In this puzzle cube the edge blocks are held by the face centres, and they in turn hold the corners. Design the block's shell. The datum is the cube's middle; the block lies along z, between +x and +y.

1. Two centres, 18.4 mm square on the x and y axes, have skirts whose undersides are a sphere of 19.6 mm radius. Their stems have 4.7 mm radius. The block must hook under both skirts.
2. Corner feet of 19.4 mm radius come in to z = ±5.1 mm and must be held from outside. The corners' sides are at z = ±9.4 mm.
3. A cover closes the block at x = 26.6 and y = 26.6 mm. It needs somewhere to catch.
4. Two disc magnets, 4 × 1 mm, lie at x = y = 23 mm, as near to the corners as the walls allow.
5. Either corner may push outward with 17 N.
6. Every surface slides, oiled with silicone, and must not jam on a neighbour slightly out of line.

2.4 million a year.

Hooking under two centres while holding two corners gives the inner end its shape. A foot 9.4 mm wide runs at 19.4 mm radius, 0.2 mm under the skirts. On each side of it, shoulders at 19.6 mm radius cover the corners' feet.

The foot reaches in to 5.1 mm, which is 4.1 mm under each skirt and 0.4 mm clear of the stems. It is 1.7 mm thick. With 17 N along the diagonal, each skirt takes 17/√2 = 12 N, and bending is 12 × 4.3/(9.4 × 1.7²/6) = 11 MPa, well within ABS. Its corners are rounded to 2 mm, with a 0.5 mm lead-in so that it enters a track slightly out of line. The sides toward the centres are arched to 18 mm radius and wedge past them.

Inside, two ribs 4.2 mm apart guide each magnet, and a third stops it. The flanks are 1.1 mm thick, with four windows for the cover's clips.

It is moulded in clear red ABS, with two slides along the diagonal.

CAD program (CadQuery, mm):

```python
"""Edge body."""

import cadquery as cq
from math import radians, sqrt, tan

SIZE = 56
FILM = 0.1  # sticker
CAP = 1.3  # purple band at the side of a block
MID = 9.2  # half the width of the middle layer
PLAY = 0.2  # between pieces that slide
ARCH, SHOULDER = 18, 4  # radii of an edge's side toward the centre
WALL = 1
DRAFT = 0.7
FACE = SIZE / 2 - FILM
RIM = FACE - CAP  # where the caps sit on the bodies
OUT = MID + PLAY  # where an outer layer begins
FOOT = 19.4
WING_T = 1.7
FOOT_R = 2
LEAD_IN = 0.5
STEM = 4.7  # radius of a centre's stem, and half the width of an edge's foot
SKIRT, TOE = FOOT + PLAY, STEM + 2 * PLAY
MAGNET_D = 4
MAGNET_AT = 23
SEAT_D = MAGNET_D + PLAY  # with room for glue
FLANK, RIB_H, RIB_SPAN, CLIP_W, CLIP_SPAN = 1.1, 1.1, 5.2, 1.4, 8.2
CATCH = 26.3
CATCH_PLAY = 0.15
BARB_L = 1.5
PEAK, MAGNET_OUT = RIM * sqrt(2), MAGNET_AT * sqrt(2)
GATE_LAND = (RIM - OUT) / sqrt(2) - 0.35


def edge_axis(along):
    """Workplane across the diagonal, facing the centre; an edge lies along z, between +x and +y."""
    at = along / sqrt(2)
    return cq.Workplane(cq.Plane(origin=(at, at, 0), xDir=(-1, 1, 0), normal=(-1, -1, 0)))


def flank(along):
    """Height of the drafted inside of an edge's flank, at a place along the diagonal."""
    return MID - FLANK - (PEAK - along) * tan(radians(DRAFT))


def drafted(spots, width, height, depth, draft):
    """Drafted blocks that start at the points of a workplane."""
    taper = 2 * depth * tan(radians(draft))
    block = (
        cq.Workplane()
        .rect(width, height)
        .workplane(offset=depth)
        .rect(width - taper, height - taper)
        .loft(ruled=True)
        .val()
    )
    return spots.eachpoint(lambda loc: block.moved(loc), True)


def arched(near, far, width, arch, shoulder):
    """Outline of an edge on a face: square outside, arched toward the centre."""
    side, middle = width / 2, near + arch
    rise = side - shoulder
    reach = sqrt((arch - shoulder) ** 2 - rise**2)  # from the arch's centre to a shoulder's
    scale = arch / (arch - shoulder)
    x, y = middle - reach * scale, rise * scale  # where a shoulder meets the arch
    return (
        cq.Workplane("YZ")
        .moveTo(far, side)
        .lineTo(middle - reach, side)
        .tangentArcPoint((x, y), relative=False)
        .threePointArc((near, 0), (x, -y))
        .tangentArcPoint((middle - reach, -side), relative=False)
        .lineTo(far, -side)
        .close()
    )


def edge_outline(far, inset=0):
    return arched(OUT + inset, far, 2 * (MID - inset), ARCH - inset, SHOULDER - inset)


def edge_block(far, inset=0):
    half = (
        cq.Workplane()
        .polyline([(0, 0), (SIZE, 0), (SIZE, SIZE)])
        .close()
        .extrude(SIZE / 2, both=True)
    )
    return (
        edge_outline(far, inset)
        .extrude(far)
        .intersect(half)
        .mirror(cq.Vector(-1, 1, 0), (0, 0, 0), union=True)
    )


def shoulders(inset=0):
    """Room for the corners' feet on both sides of an edge's foot."""
    slab = cq.Workplane().box(SIZE, SIZE, 2 * (STEM - inset))
    return cq.Workplane().sphere(SKIRT + inset).cut(slab)


def edge_room():
    """Inside of an edge body, less the ribs that guide and stop its two magnets."""
    top = PEAK + 2 * CAP
    room = (
        edge_block(FACE, WALL)
        .intersect(drafted(edge_axis(top), SIZE, 2 * flank(top), FACE, DRAFT))
        .cut(cq.Workplane().sphere(SKIRT))
        .cut(shoulders(FLANK))
    )
    for top, across in ((MAGNET_OUT + SEAT_D / 4, 2), (MAGNET_OUT - SEAT_D / 2, 1)):
        spots = edge_axis(top).rarray(RIB_SPAN, 2 * (MID - FLANK), across, 2)
        room = room.cut(drafted(spots, WALL, 2 * RIB_H, top - FOOT + WING_T, -DRAFT))
    return room


def sole(low, height):
    """Block from which a foot is hollowed, with a lead-in round the face that runs on the track."""
    return (
        cq.Workplane()
        .box(SIZE, SIZE, height, centered=False)
        .translate((TOE, TOE, low))
        .edges()
        .fillet(FOOT_R)
        .intersect(cq.Workplane().sphere(FOOT))
        .faces(">(1,1,0)")
        .edges()
        .fillet(LEAD_IN)
    )


body = (
    sole(-STEM, 2 * STEM)
    .union(edge_block(RIM))
    .cut(cq.Workplane().sphere(FOOT - WING_T))
    .cut(shoulders())
    .cut(edge_room())
)

# lands that sink the gate below the sliding face
body = body.intersect(edge_axis(0).box(2 * GATE_LAND, SIZE, 2 * SIZE))

# windows for the cap's barbs
windows = (
    edge_axis(CATCH + CATCH_PLAY)
    .rarray(CLIP_SPAN, 2 * MID - FLANK, 2, 2)
    .rect(CLIP_W + 2 * PLAY, 2 * WALL)
    .extrude(BARB_L + 2 * PLAY)
)

result = body.cut(windows)
```
